The front leg of our rowing machine is a painted box tube, and its forward face needs a cover that hides the bare tube and takes kicks from shoes. It carries no other load.

Measure along the leg from the point where its axis meets the top of the foot. The face is 80 mm wide and flat between the tube's corners, which have a 4 mm radius. Its 2 mm wall has 4.5 mm holes on the centreline at 150 and 310 mm, each with a 10 mm hole behind it in the tube's back wall. Shrouds flank the upper part, and their front edges stand 12 mm ahead of the face; finish flush with them. At the bottom the cover drops into a pocket in the foot, 81 mm wide. Stay between -34 and 523 mm.

Expect sweat and cleaning fluid. We need 4,000 a year.

This is a long, shallow cover seen from the front, with no load but kicks, so I make it as an ABS injection moulding. It is a tray 551 mm long, from -29 to 522 mm, 80 mm wide and 12 mm high, which brings it level with the shrouds. The walls are 2.5 mm, with 1 degree of draft on the sides and a 3 mm radius round the front edge.

The holes in the leg let a driver pass through the tube from behind, so no screw shows. Two bosses stand at 150 and 310 mm. They are 8.5 mm across at the tip and end level with the rim, so they bear on the leg as the screws pull up. The long sides lie over the tube's rounded corners, 0.3 mm clear at their inner edge, so the bosses and the end walls seat first. Their 2.9 mm pilots suit 3.5 mm tapping screws and stop under the front skin, which stays whole. The gate goes on one long side, at mid-length.

The model, in CadQuery:

```python
"""Fascia."""

import cadquery as cq

WALL, DRAFT = 2.5, 0.6  # of the tray, and of its bosses and their pilots
BOSS_D = 8.5
FRONT_LEG_W = 80
FASCIA_FROM, FASCIA_TO, FASCIA_H, FASCIA_SCREWS = -29, 522, 12, (150, 310)


def block(xs, width, height, r, taper):
    """A rounded block on z = 0; its sides lean in by the draft angle."""
    outline = cq.Sketch().rect(xs[1] - xs[0], width).vertices().fillet(r)
    return (
        cq.Workplane("XY", origin=(sum(xs) / 2, 0, 0))
        .placeSketch(outline)
        .extrude(height, taper=taper)
    )


def pegs(d, height, taper):
    return (
        cq.Workplane("XY")
        .pushPoints([(x, 0) for x in FASCIA_SCREWS])
        .circle(d / 2)
        .extrude(height, taper=taper)
    )


outer = block((FASCIA_FROM, FASCIA_TO), FRONT_LEG_W, FASCIA_H, 4, 1).faces(">Z").edges().fillet(3)
cavity = block((FASCIA_FROM + WALL, FASCIA_TO - WALL), FRONT_LEG_W - 2 * WALL, FASCIA_H - WALL, 1.5, 1)

# Bosses for tapping screws
result = (
    outer.cut(cavity)
    .union(pegs(BOSS_D, FASCIA_H - WALL, -DRAFT))
    .cut(pegs(2.9, FASCIA_H - WALL, DRAFT))
)
```
